The pole of a pool vacuum swings on an M6 bolt through a steel fork. Two of these parts, one from each side, fill the space between the pole's tube and the fork.

- Tube: 28 mm outside, 1.5 mm wall, with a 10 mm cross hole on the pivot's axis.
- Fork: flat legs 28 mm wide and 31.2 mm apart, with the tube central between them.
- The bolt is fully tightened; it must not crush the tube.
- The part turns with the tube and rubs on the fork.
- It must stay on the tube by itself until the fork is fitted.
- A push of 250 N along the pole is shared by the two.
- It runs in chlorinated water with some sand, without grease.

The yearly need is 6,000.

Steel rubbing on steel would gall, so the part is acetal, which slides wet and hardly swells. At 6,000 a year it is injection moulded.

It has a saddle and a spigot. The saddle is 18 mm across, with a flat face for the fork and a hollow that fits the tube, so it can't turn on it. It is 1.5 mm thick at the tube's crown, 0.1 mm less than the space there, so that it stays free to turn. The spigot starts at 12.08 mm for a light press in a 12 mm hole, then narrows to enter easily.

Each bush is 15.5 mm long, so the two spigots meet inside the tube. They can't carry the bolt's force from leg to leg past it: a fully tightened stainless M6 bolt pulls with about 6 kN. On spigots that fit the bolt itself and a 10 mm hole, this would put 6,000 / 32 = 190 MPa on their ends, and acetal yields at about 65 MPa. They would be squashed, the saddles would then crush the tube, and the pivot would jam.

A stainless steel sleeve on the bolt therefore takes this force, and the bush turns on the sleeve. It is asked of the pivot's designer: 316, 9 mm outside, 6.2 mm bore and 31.2 mm long, its ends square and only deburred. It carries 6,000 / 33 = 180 MPa, and 316 yields at 205 MPa or more. The tube's designer is asked for a 12 mm cross hole instead of the 10 mm one, which would leave the spigot a wall of only 0.4 mm round the sleeve.

The bore is 9.2 mm at the fork and widens inward by half a degree a side, as draft for the core pin. Its share of the push gives 125 / (9 × 15.5) = 0.9 MPa on the sleeve.

The part in CadQuery (millimetres):

```python
"""Pivot bush. A saddle on the pole's tube, whose flat face at z = 0 rubs on the fork. A light press keeps it on until the fork shuts it in.
It turns on a steel sleeve, which keeps the fully tightened bolt from crushing the tube."""

import math
import cadquery as cq

STUB_D = 28
SADDLE_D, SADDLE_T, SADDLE_LEAD_IN, SADDLE_BORE, SADDLE_HOLE, SADDLE_PRESS = 18, 1.5, 0.6, 9.2, 12, 0.08
PIVOT_BUSH_L = STUB_D / 2 + SADDLE_T  # 0.1 less than half the fork's opening, which the sleeve holds


def tan(degrees):
    return math.tan(math.radians(degrees))


def turned(outline):
    """A round body about z through an outline of (radius, z) corners."""
    return cq.Workplane("XZ").polyline(outline).close().revolve(360, (0, 0, 0), (0, 1, 0))


def pivot_bush_bore():
    length = PIVOT_BUSH_L
    return turned([(0, 0), (SADDLE_BORE / 2, 0), (SADDLE_BORE / 2 + length * tan(0.5), length), (0, length)])


def pivot_bush_outside():
    r, spigot, high, edge = SADDLE_D / 2, (SADDLE_HOLE + SADDLE_PRESS) / 2, SADDLE_T + 3.5, SADDLE_LEAD_IN
    saddle = turned([(0, 0), (r - edge, 0), (r, edge), (r - high * tan(1), high), (0, high)])
    tube = cq.Workplane("YZ", origin=(0, 0, PIVOT_BUSH_L)).circle(STUB_D / 2).extrude(SADDLE_D, both=True)
    return saddle.cut(tube).union(
        turned([(0, 0), (spigot, 0), (spigot, high - 0.5), (spigot - 0.2, PIVOT_BUSH_L - edge), (spigot - 0.2 - edge / 2, PIVOT_BUSH_L), (0, PIVOT_BUSH_L)])
    )


result = pivot_bush_outside().cut(pivot_bush_bore())
```
